On each side of a leg suit's upper backpack box stands an upright rail that takes knocks before the painted box does.

It fits between two sheet lugs whose facing sides are 101 mm apart. Each lug is 2.3 mm thick and 16 mm wide, and an M4 x 10 screw comes through it on the rail's axis. The box's side is 9 mm from that axis, and the rail should stay at least 3 mm clear of it.

- Worst load: the suit lies or leans on the rail, 150 N at mid-length.
- It is scraped along walls and gets wet.
- Twenty a year.

A bare metal that doesn't rust suits a rail that gets scraped, so this is bright stainless 303 bar, passivated. 303 also cuts and taps easily.

The rail is a beam between two lugs: 150 N x 101 mm / 4 = 3.8 N m at the middle. Stock 7.938 mm bar has a section modulus of 49 mm³, which gives 77 MPa, well under the steel's yield. It also leaves 5 mm to the box.

The bar keeps its bought surface. The lathe only faces it to 101 mm, breaks both edges by 0.4 mm and taps each end M4, 10 mm deep. The screws reach 7.7 mm in, so they clamp the lug before they touch bottom.

CAD program (FreeCAD, mm):

```python
"""Side rail."""

import FreeCAD as App
import Part
from FreeCAD import Vector

PITCH = {2: 0.4, 2.5: 0.45, 3: 0.5, 4: 0.7, 5: 0.8, 6: 1, 8: 1.25}
LEAD_IN = 0.4
SIDE_RAIL_Z = (372, 473)
SIDE_RAIL_D = 7.938
Z = Vector(0, 0, 1)


def drill(shape, d, span):
    way = Z if span[1] > span[0] else -Z
    return shape.cut(Part.makeCylinder(d / 2, abs(span[1] - span[0]), Vector(0, 0, span[0]), way))


def tap(shape, d, span):
    """A blind tapped hole, with the tap drill three pitches deeper."""
    shape = drill(shape, d, span)
    return drill(shape, round(d - PITCH[d], 1), (span[0], span[1] + (3 if span[1] > span[0] else -3) * PITCH[d]))


length = SIDE_RAIL_Z[1] - SIDE_RAIL_Z[0]
p = Part.makeCylinder(SIDE_RAIL_D / 2, length)
p = p.makeChamfer(LEAD_IN, [e for e in p.Edges if isinstance(e.Curve, Part.Circle)])
p = tap(p, 4, (0, 10))
p = tap(p, 4, (length, length - 10))

result = p
Part.show(result)
```
